For the sliding frame of a patient table we need side members, two per table and 24 a year. Each is welded along the edge of an aluminium deck 1,215 long, 616 wide and 20 thick. Deck and both sides together carry 1.75 kN m of bending from the overhanging patient.

Lengths run from the deck's head end, heights from its top face. End plates 10 thick close the frame at both ends; the foot one reaches down to -117. A belly plate has its underside at -49, and from 722 on a motor housing hangs below. The table top, 610 wide, slides between the sides with its underside at 48, and no finger may get in beneath it. Outside, an accessory rail is screwed on with M6 at 20, 420, 800 and 1190, height 46.7. On one side of the table only, a console's cable plug, which fits a 32 × 12 slot, must pass at 345, height 11.

Welded to an aluminium deck, the sides have to be aluminium too: 15 mm 6061, plasma-cut, then drilled and tapped after welding. That thickness gives the rail's M6 screws a good two diameters of thread with no nuts inside.

The top edge is at 61 mm, 13 above the underside of the table top. With 3 mm between top and side, that closes the gap to fingers.

Below, the edge is flush with the belly plate at -49 and steps down to -117 at 705, to cover the top of the motor housing and meet the foot plate. The member is 1,235 long, so it laps both end plates.

At its shallower part, 110 mm high, deck and sides together have about 4.4 × 10⁶ mm⁴. The top edge, 68 mm from the neutral line, sees 27 MPa, which suits welded 6061.

The cable slot is 32 × 20 mm, and only the member on the console's side has it. Every hole goes through, so one part could serve both sides, but without a console the slot would stay open, and a finger would get in beneath the table top. The other member is therefore cut without the slot, and is otherwise the same. Each table takes one of each, which makes 12 of each a year.

The part in build123d (millimetres):

```python
"""Frame side. x is the length from the deck's head end plus 1280, y the height from the deck's top face plus 912."""

from build123d import *

def grid(xs, ys):
    return [(x, y) for x in xs for y in ys]


THROUGH = 1200
GUIDE_H = 40
FLOAT_SEAT = 2
TOP_Z, PAD_THICK, SKIN_T, BOARD_THICK, CARRIER_T = 1020, 20, 4, 32, 12
DECK_T = 20
BELLY_T = 4
BELLY_POST_L = 25
DECK_FROM = 1280
DECK_TO = 2495
SIDE_T = 15
END_PLATE_T = 10
SIDE_TOP, SIDE_LOW, SIDE_STEP_X = 973, 795, 1985
BAR_H = 28.6
BAR_BOLTS = (1300, 1700, 2080, 2470)
CONSOLE_X = 1440
CONSOLE_WAY = (185, 923)
FRAME_SLOT = (32, 20)


def facing(way, x=0, y=0, z=0):
    """The frame of a face that looks along an axis, with its sketch upright."""
    across, normal = {"-y": ((1, 0, 0), (0, -1, 0)), "+y": ((-1, 0, 0), (0, 1, 0)), "+x": ((0, 1, 0), (1, 0, 0)),
                      "-x": ((0, -1, 0), (-1, 0, 0)), "+z": ((1, 0, 0), (0, 0, 1)), "-z": ((1, 0, 0), (0, 0, -1))}[way]
    return Location(Plane((x, y, z), x_dir=across, z_dir=normal))


def spots(place, points, z=0, flip=False):
    return [place * Pos(x, y, z) * Rot(180 * flip, 0, 0) for x, y in points]


HIGH = (Align.CENTER, Align.CENTER, Align.MAX)


def holes(points, d, face=Location(), depth=None):
    """Holes square to a face; right through if they have no depth."""
    with Locations(*spots(face, points)):
        if depth:
            Cylinder(d / 2, depth, align=HIGH, mode=Mode.SUBTRACT)
        else:
            Hole(d / 2, THROUGH)


def slots(points, length, width, face, depth, turn=0):
    with BuildSketch(face) as sketch, Locations(*points):
        SlotOverall(length, width, rotation=turn)
    extrude(sketch.sketch, -depth, mode=Mode.SUBTRACT)


def outline(*corners):
    """A sketch through corners (x, y) or (x, y, radius)."""
    points = [c[:2] for c in corners]
    anticlockwise = sum(a[0] * b[1] - a[1] * b[0] for a, b in zip(points, points[1:] + points[:1])) > 0
    with BuildSketch() as sketch:
        Polygon(*(points if anticlockwise else points[::-1]), align=None)
        for x, y, r in (c for c in corners if len(c) > 2 and c[2]):
            fillet(sketch.vertices().sort_by_distance((x, y, 0))[0], r)
    return sketch.sketch


BOARD_Z = TOP_Z - PAD_THICK - SKIN_T - BOARD_THICK
CARRIER_Z = BOARD_Z - SKIN_T - CARRIER_T
DECK_TOP = CARRIER_Z - GUIDE_H + 2 * FLOAT_SEAT
DECK_Z = DECK_TOP - DECK_T
SIDE_HIGH = DECK_Z - BELLY_POST_L - BELLY_T


def side_outline():
    x0, x1 = DECK_FROM - END_PLATE_T, DECK_TO + END_PLATE_T
    return outline((x0, SIDE_HIGH, 5), (SIDE_STEP_X, SIDE_HIGH, 5), (SIDE_STEP_X, SIDE_LOW, 5), (x1, SIDE_LOW, 8), (x1, SIDE_TOP, 5), (x0, SIDE_TOP, 5))


BAR_Z = SIDE_TOP - BAR_H / 2

with BuildPart() as plain_side:  # for the side without a console, where a finger would get through the cable way
    extrude(side_outline(), SIDE_T)
    holes(grid(BAR_BOLTS, (BAR_Z,)), 6)

with BuildPart() as side:  # for the console's side
    add(plain_side.part)
    slots([(CONSOLE_X + CONSOLE_WAY[0], CONSOLE_WAY[1])], *FRAME_SLOT, facing("+z", z=SIDE_T), SIDE_T)  # cable way

result = side.part
```
